Please design the vessel wall of a stovetop kettle: 2.5 L at the boil, about 3 L to the brim, 200,000 a year. Heights are from the hob, radii from the vertical axis.

- Below, a separate base pan has a rim of 96.9 mm inside radius, 20 mm high. The wall enters it down to 15 mm and is welded there.
- The lid seats at 126 mm and plugs a bore of 52 mm radius. Its two catches, centred 9.3 mm below the seat, must spring out just past the bore's lower edge.
- The spout has a 42.8 mm bore at its root, centred 56 mm up, and 14.3 mm at its tip. Scale must be kept out of it, and water must seal it from steam at 1.5 L.
- Two handle brackets, in line with the spout, are dished to a ball of 100 mm radius centred 45 mm up. Each has two 3.5 mm rivets, 44° up the ball and 8° either side of centre, and pulls up with 60 N.

The wall holds boiling water and must be drawn deeply, so I choose 304 stainless, 0.6 mm thick. Each rivet takes about 30 N, which on 3.5 x 0.6 mm is only 14 MPa in bearing.

At this volume it is deep-drawn with the foot open. The wall never narrows toward the foot, so the punch comes out. The shoulder is part of the 100 mm ball, so the bracket feet lie flat on it.

The mouth is a well drawn into the top. Cutting off its floor leaves a throat of 52 mm radius that ends 9 mm below the seat, just above the middle of the lid's catches.

Twelve 5 mm holes form the strainer. They total 236 mm², but sharp-edged holes pass only about 0.62 of their area, here 146 mm². That is a little less than the spout tip's 161 mm², so the strainer slows the pour at least as much as the tip does. Their top edge is 53 mm up, low enough for 1.5 L to cover them, and all lie within the spout's bore. The four rivet holes are 3.6 mm.

The part in CadQuery (millimetres):

```python
"""Body."""

import math
import cadquery as cq

WALL = 0.6
BODY_R, HEEL_R = 97.5, 15
LAP_R, SEAM_Z = BODY_R - WALL, 20  # the bell is pushed into the base's rim down to the heel, and welded there, clear of the hob
SHOULDER_R, SHOULDER_Z = 100, 45  # the shoulder is part of a ball
SEAT_Z = 126
MOUTH_R, THROAT = 52, 9  # the mouth is drawn inward
BODY = [(LAP_R, HEEL_R, 0), (LAP_R - 10, SEAM_Z + 1, 10), (180.5, 66, -90), (38.7, 77.5, 49.5), (0, SHOULDER_Z, SHOULDER_R),
        (57.7, SEAT_Z - 3, 3), (MOUTH_R + 2.5, SEAT_Z - 2.5, 2.5), (MOUTH_R, SEAT_Z - THROAT, 0)]
STRAINER_D, STRAINER_PITCH = 5, 6.5
STRAINER_Z, STRAINER_ROWS = 39, (3, 4, 5)  # the holes lie low behind the spout, so that 1.5 L of water shuts it to the steam
FOOT_RISE = 44
RIVET_D, RIVET_SPREAD = 3.5, 8
RIVET_HOLE = RIVET_D + 0.1


def tangents(rows):
    """The straights of a course, each as its two ends."""
    straights = []
    for (x0, y0, r0), (x1, y1, r1) in zip(rows, rows[1:]):
        way = math.atan2(y1 - y0, x1 - x0) - math.asin((r1 - r0) / math.hypot(x1 - x0, y1 - y0))
        right = cq.Vector(math.sin(way), -math.cos(way))
        straights.append((cq.Vector(x0, y0) + right * r0, cq.Vector(x1, y1) + right * r1))
    return straights


def course(line, rows):
    """Draws a course onward from its first point."""
    straights = tangents(rows)
    first_end = straights[0][1]
    line = line.lineTo(first_end.x, first_end.y)
    for (a, b), (c, d), (x, y, r) in zip(straights, straights[1:], rows[1:]):
        outward = ((b - a).normalized() - (d - c).normalized()).normalized()
        middle = cq.Vector(x, y) + outward * abs(r)
        line = line.threePointArc((middle.x, middle.y), (c.x, c.y)).lineTo(d.x, d.y)
    return line


def spun(rows, wall):
    """A round shell; the course is its outer face."""
    inner = [(x, y, wall - r) for x, y, r in reversed(rows)]  # the inner face, run back from the mouth
    outer_start, inner_start = tangents(rows)[0][0], tangents(inner)[0][0]
    section = course(cq.Workplane("YZ").moveTo(outer_start.x, outer_start.y), rows)
    section = course(section.lineTo(inner_start.x, inner_start.y), inner).close()
    return section.revolve(360, (0, 0, 0), (0, 1, 0))


def strainer_holes():
    """(y, z) of the holes, in staggered rows."""
    rise = STRAINER_PITCH * math.sin(math.radians(60))
    return [((k - (count - 1) / 2) * STRAINER_PITCH, STRAINER_Z + row * rise) for row, count in enumerate(STRAINER_ROWS) for k in range(count)]


def rivet_hole(side, turn):
    """Cutter for a rivet hole, square to the shoulder beside the middle of a bracket's foot."""
    return (
        cq.Workplane("XY")
        .cylinder(4 * WALL, RIVET_HOLE / 2)
        .translate((0, 0, SHOULDER_R))
        .rotate((0, 0, 0), (1, 0, 0), turn)
        .rotate((0, 0, 0), (0, 1, 0), 90 - FOOT_RISE)
        .translate((0, 0, SHOULDER_Z))
        .rotate((0, 0, 0), (0, 0, 1), side)
    )


body = spun(BODY, WALL)
body = body.cut(cq.Workplane("YZ").pushPoints(strainer_holes()).circle(STRAINER_D / 2).extrude(-BODY_R))
for side in (0, 180):
    for turn in (-RIVET_SPREAD, RIVET_SPREAD):
        body = body.cut(rivet_hole(side, turn))

result = body
```
